- Keeps two long compression springs straight in a sprung hanger, and gives them their upper seat.
- Datum: that upper seat; distances run downward.
- Springs: 5.2 outside, 4.1 inside, axes 5.8 apart, 105 free, 66 long at rest. Each pushes with 8 N at rest and 15 N at full lift.
- Cover: a ledge 1.85 above the seat takes the push.
- Slider: its foot lies from 66 to 70.5 at rest and rises by 34, where it must stop. For each spring it has a hole, 1.6 by 3.9, the long side in line with both axes, centred 0.25 off the spring's axis, both the same way.
- Channel: 5.6 wide across the springs.
- Assembly: springs and slider must stay together, squeezed, until they are laid in the cover.
- Indoors; 200,000 a year.

At 105 mm free length and about 5 mm across, the springs buckle unless something runs inside them. Two legs under a common head do that for both, and the head is their seat.

The upper 32 mm of each leg is a round post of 3.5 mm. It is too thick for the slider's hole, so its end stops the foot at a 34 mm lift. Below it the leg is a blade of 3.2 × 1.4 mm, which passes through the hole.

At the foot of each blade a catch stands out by 0.6 mm, and comes to lie 0.3 mm below the slider. It holds the springs squeezed while the hanger is handled, so no jig is needed. Once in the cover it carries nothing.

The catches pass the holes while the slider is held to one side, and hook under it when it is let back. The blades slide in the holes, so the material is acetal. The guide is moulded flat, parted through both legs, which needs no deep cores.

The model, in CadQuery:

```python
"""Spring guide. It carries both clamp springs, down from their upper seat. Its catches hook under the slider's foot and keep the springs squeezed
until the hanger lies in its cover; the ends of its round posts stop the stroke."""

import cadquery as cq

PLAY = 0.2  # between mouldings that slide
STROKE = 34
FOOT_Z, FOOT_H, SPRING_TOP = 20, 4.5, 90.5
SPRINGS_Y = (-6.8, -1)
SPRING_D = 5.2
YOKE_Y, YOKE_W, YOKE_T = sum(SPRINGS_Y) / 2, 4.6, 1.8  # the spring guide's head
POST_D, BLADE_W, BLADE_T, CATCH, CATCH_L, CATCH_GAP = 3.5, 3.2, 1.4, 0.6, 2.8, 0.3  # its legs
FOOT_TOP = FOOT_Z + FOOT_H

stop, catch = FOOT_TOP + STROKE + 0.05 - SPRING_TOP, FOOT_Z - CATCH_GAP - SPRING_TOP
half, tip = BLADE_W / 2, catch - CATCH_L
legs = [(0, y - YOKE_Y) for y in SPRINGS_Y]

yoke = (
    cq.Workplane("XY")
    .box(YOKE_W, SPRINGS_Y[1] - SPRINGS_Y[0] + SPRING_D - PLAY, YOKE_T, centered=(True, True, False))
    .edges(">Z")
    .chamfer(0.6)
)
posts = cq.Workplane("XY").pushPoints(legs).circle(POST_D / 2).extrude(stop)
blade = (
    cq.Workplane("YZ")
    .polyline([
        (half - 0.1, stop + 1), (0.1 - half, stop + 1), (-half, stop - 1), (-half, catch),
        (-half - CATCH, catch), (-half - CATCH, catch - 1), (0.5 - half, tip), (half - 0.8, tip),
        (half, tip + 1.5), (half, stop - 1),
    ])
    .close()
    .extrude(BLADE_T / 2, both=True)
)

guide = yoke.union(posts)
for x, y in legs:
    guide = guide.union(blade.translate((x, y, 0)))

result = guide
```
